- Carries the top of a walking leg on its hip bearing. Indoor use, 40 a year.
- Datum: the hip axis is x, positive outboard, with x = 0 on the leg's centre line; front is -y, up is +z.
- Leg bar: 12 x 12 x 1 mm angle, inner faces at x = 5.5 and y = -5.5, inside bend radius 1.5, top end at z = -12.5. Its side flange has 3.2 mm holes at y = 1.5, z = -16 and -26. An M3 screw in the lower hole must pass on into a bracket lying at x = -5.5.
- Ball bearing 12 x 18 x 4 mm, centred on x = 0.75; bore of its outer ring 16.4 mm.
- Discs of 17.5 mm turn with the shaft, at x = -7 to -3.5 and x = 5 to 7. Thrust comes from outboard.
- Load: 30 N across the axis.
- Room: a moving arm at x = 7.5; bracket arms 16.4 mm from the axis.

The load is small: 30 N over an 18 x 4 mm seat is 0.4 MPa. Printed ABS is enough, and it makes drum, neck and stem in one piece without a mould. The bearing seat is bored afterwards to 17.95 mm for a light press.

Thrust comes from outboard, so the bearing goes in from that side and rests on a 1 mm rib inboard of it. The rib's 16.6 mm bore keeps it on the outer ring only. Both recesses are 18.4 mm, so the turning discs have 0.45 mm all round and the recesses can stay as printed.

The drum is 25 mm across, which leaves 3.3 mm of wall and clears the bracket arms by 3.9 mm. An 11 mm square stem fills the corner of the bar, its edge rounded to 2 mm to stay out of the bend. The neck sits on the bar's end. The upper hole is a 2.5 mm pilot in which an M3 screw forms its thread; the lower one is 3.4 mm, so the bracket's screw passes through.

The part in CadQuery (millimetres):

```python
"""Left outer hub."""

import math

import cadquery as cq

BLOCK = 11  # square section of tangs, knees and feet
HALF = BLOCK / 2
CORNER = 2  # the blocks' edge that lies in the bend of a bar
EDGE = 1.5  # rounded edges of hubs, yokes and rockers
LEAD = 0.3  # lead-in chamfers
SHEET = 1
PITCH = 10
GAUGE = 8
BAR_CUT_END = 3.5  # above the first hole of a thigh bar
THIGH_HOLES = 7
THIGH_FIRST = 16
FACE = HALF + SHEET  # outside of a flange, from the leg's centre line
ROW = GAUGE - FACE  # a row of holes, off the centre line
THIGH_Z = [-THIGH_FIRST - k * PITCH for k in range(THIGH_HOLES)]
NECK_Z = THIGH_Z[0] + BAR_CUT_END
TANG_END = 4.8  # a tang, past its last hole
M3_CLEAR = 3.4
M3_SINK = 4.2
PILOT = 2.5
HUB_D, HUB_W = 25, 12.5
HUB_MID = HUB_W / 2 - HALF
BEARING_D = 18
BEARING_W = 4
SEAT_D = BEARING_D - 0.05
RIB_D, RIB_W = 16.6, 1  # shoulder for the outer ring
INSERT_D = 17.5
RECESS_D = INSERT_D + 0.9  # the recess is left as printed, and must never rub


def across(x, way=1):
    """The plane across the hip axis at x, facing +x or -x; on the first, a sketch's axes are y and z."""
    return cq.Workplane(cq.Plane(origin=(x, 0, 0), xDir=(0, way, 0), normal=(way, 0, 0)))


def side_holes(heights, way=1):
    """Places on a face across the hip axis, behind the holes of a bar's side flange."""
    return [(way * ROW, z) for z in heights]


def tang(top, bottom):
    """The square stem that lies in the corner of a bar, whose side flange is toward +x."""
    return (
        cq.Workplane("XY", origin=(0, 0, bottom))
        .rect(BLOCK, BLOCK)
        .extrude(top - bottom)
        .edges("|Z and >X and <Y")
        .fillet(CORNER)
    )


pilots = THIGH_Z[:1]
clear = THIGH_Z[1:2]
mouth = 1

# The hub's round outline, running into the neck
radius = HUB_D / 2
part = (
    across(-HALF)
    .moveTo(-FACE, NECK_Z - 1)
    .lineTo(HALF, NECK_Z - 1)
    .lineTo(HALF, -math.sqrt(radius**2 - HALF**2))
    .threePointArc((0, radius), (-FACE, -math.sqrt(radius**2 - FACE**2)))
    .close()
    .extrude(HUB_W)
    .edges("|X and (not <Z)")
    .fillet(1)
)
part = part.faces("<X or >X").edges("not <Z").fillet(EDGE)
part = part.copyWorkplane(cq.Workplane("XY", origin=(0, 0, NECK_Z))).split(keepTop=True)
part = part.union(tang(NECK_Z, THIGH_Z[1] - TANG_END))

# From the mouth: the recess for the cover, a lead-in, the bearing seat, a rib, and the recess for the insert
face, ring = HUB_W / 2, BEARING_W / 2
bore = [(face, 0), (face, RECESS_D), (ring + 2 * LEAD, RECESS_D), (ring, SEAT_D), (-ring, SEAT_D), (-ring, RIB_D),
        (-ring - RIB_W, RIB_D), (-ring - RIB_W - (RECESS_D - RIB_D) / 2, RECESS_D), (-face, RECESS_D), (-face, 0)]
part = part.cut(
    cq.Workplane("XY")
    .polyline([(HUB_MID + mouth * along, d / 2) for along, d in bore])
    .close()
    .revolve(360, (0, 0, 0), (1, 0, 0))
)

part = (
    part.copyWorkplane(across(-HALF, -1))
    .pushPoints(side_holes(pilots, -1))
    .cskHole(PILOT, M3_SINK, 90, depth=BLOCK)
)
part = (
    part.copyWorkplane(across(HALF))
    .pushPoints(side_holes(clear))
    .hole(M3_CLEAR, BLOCK)
)

result = part
```
